An electric aircraft hovers on fixed-pitch rotors; this one turns anticlockwise seen from above, and 30 a year are needed. It must give 935 N steadily at about 2140 rpm with no more than 77 N m, and 1435 N for seconds at 2620 rpm. Rotors of the same size turn beside it on axes 1860 mm away. It sits on an 86 mm round face with a 24.8 mm pilot, 10 mm high, and six M8 bolts on a 66 mm circle; an 86 mm plate clamps it from above. The motor's 260 mm bell lies 33 mm below that face. It works outdoors, in rain. Moulds are too dear at this volume.

Hover power falls with disc area, so the rotor is as large as its neighbours allow: 1720 mm across, leaving 140 mm between discs. At 935 N the ideal power is 12 kW; with normal blade losses about 16.6 kW, or 74 N m.

Laminated ash is routed from both sides without a mould. The chord grows to 140 mm at 350 mm radius and falls to 33 mm at the tip. Pitch drops from 18 degrees at 230 mm to 6.5 at the tip, as the blade's speed rises.

The hub is 34 mm thick with flat faces that run out to 90 mm along the blade and are 82 mm wide at the middle, a 25 mm pilot hole and six 9 mm holes. From there the blade thins gradually: 26.9 mm at 130 mm radius, 20.6 mm at 230.

At peak thrust the section at 230 mm bends to 717 N x 0.415 m / 4.5 cm³ = 66 MPa, and rotation adds to it. Ash breaks near 100 MPa, so a whirl test must come before flight.

Black paint all over, in the holes too, keeps the wood from swelling. It is no guard for the leading edges, which meet drops at up to 193 m/s in hover: these wear away the paint and then the wood. So 0.3 mm polyurethane tape, 40 mm wide, goes over the paint round each leading edge, from 400 mm radius to the tip, and the rotor is then balanced. If the tape adds a tenth to the 4.6 kW of blade losses, the torque in hover rises from 74 to 76 N m, within the 77 allowed. The tape wears too: when either strip lifts or wears through, both are renewed and the rotor is balanced again.

The model, in FreeCAD:

```python
"""Lift rotor CCW. The blades lie along x and z is up; the origin is the middle of the hub, so the motor's face is at z = -17."""

import math
import FreeCAD as App
import Part
from FreeCAD import Vector

HUB_CIRCLE = 66
BOLT_CLEAR = 9
HUB_T = 34
PILOT_D = 25
HUB_FLAT = 90
LIFT_BLADE = [(0, 108, 0, 52, 0), (55, 98, 2, 42, 0.1), (130, 96, 12, 26, 0.6), (230, 128, 18, 19, 1), (350, 144, 16, 16, 1),
              (500, 128, 11.5, 13, 1), (650, 102, 9, 10, 1), (770, 76, 7.5, 7.5, 1), (830, 54, 7, 5.5, 1), (860, 34, 6.5, 4.5, 1)]


def circle_of(d, count=6, start=30):
    angles = [math.radians(start + 360 * k / count) for k in range(count)]
    return [(d / 2 * math.cos(a), d / 2 * math.sin(a)) for a in angles]


def blade_section(r, chord, pitch, thick, foil, hand):
    """Upper and lower face at x = r, between a blunt leading and trailing edge."""
    lead = hand if r >= 0 else -hand
    twist = App.Rotation(Vector(1, 0, 0), lead * pitch)
    faces = []
    for up in (1, -1):
        points = []
        for k in range(9):
            c = math.cos(math.radians(14 + 19 * k))
            height = up * thick / 2 * math.sqrt(1 - c * c) * (1 + 0.45 * foil * lead * c) + 0.03 * foil * chord * (1 - c * c)
            points.append(twist.multVec(Vector(r, c * chord / 2, height)))
        curve = Part.BSplineCurve()
        curve.interpolate(Points=points[::up], Parameters=[float(k) for k in range(9)])
        faces.append(curve)
    upper, lower = faces
    return Part.Wire([
        upper.toShape(),
        Part.makeLine(upper.EndPoint, lower.StartPoint),
        lower.toShape(),
        Part.makeLine(lower.EndPoint, upper.StartPoint),
    ])


def blades(rows, hand):
    sections = [blade_section(*row, hand) for row in [(-r, *rest) for r, *rest in rows[:0:-1]] + rows]
    return Part.makeLoft(sections, True, False, False, 8)  # solid, not ruled, not closed, up to degree 8


hand = 1

# Not drawn: the paint, and over it 0.3 mm polyurethane tape round each leading edge, from 400 mm radius to the tip
airscrew = blades(LIFT_BLADE, hand)
for z in (HUB_T / 2, -HUB_T / 2 - 100):
    airscrew = airscrew.cut(Part.makeBox(2 * HUB_FLAT, 200, 100, Vector(-HUB_FLAT, -100, z)))

holes = [Part.makeCylinder(BOLT_CLEAR / 2, HUB_T, Vector(x, y, -HUB_T / 2)) for x, y in circle_of(HUB_CIRCLE)]
holes.append(Part.makeCylinder(PILOT_D / 2, HUB_T, Vector(0, 0, -HUB_T / 2)))
airscrew = airscrew.cut(holes)

result = airscrew
Part.show(result)
```
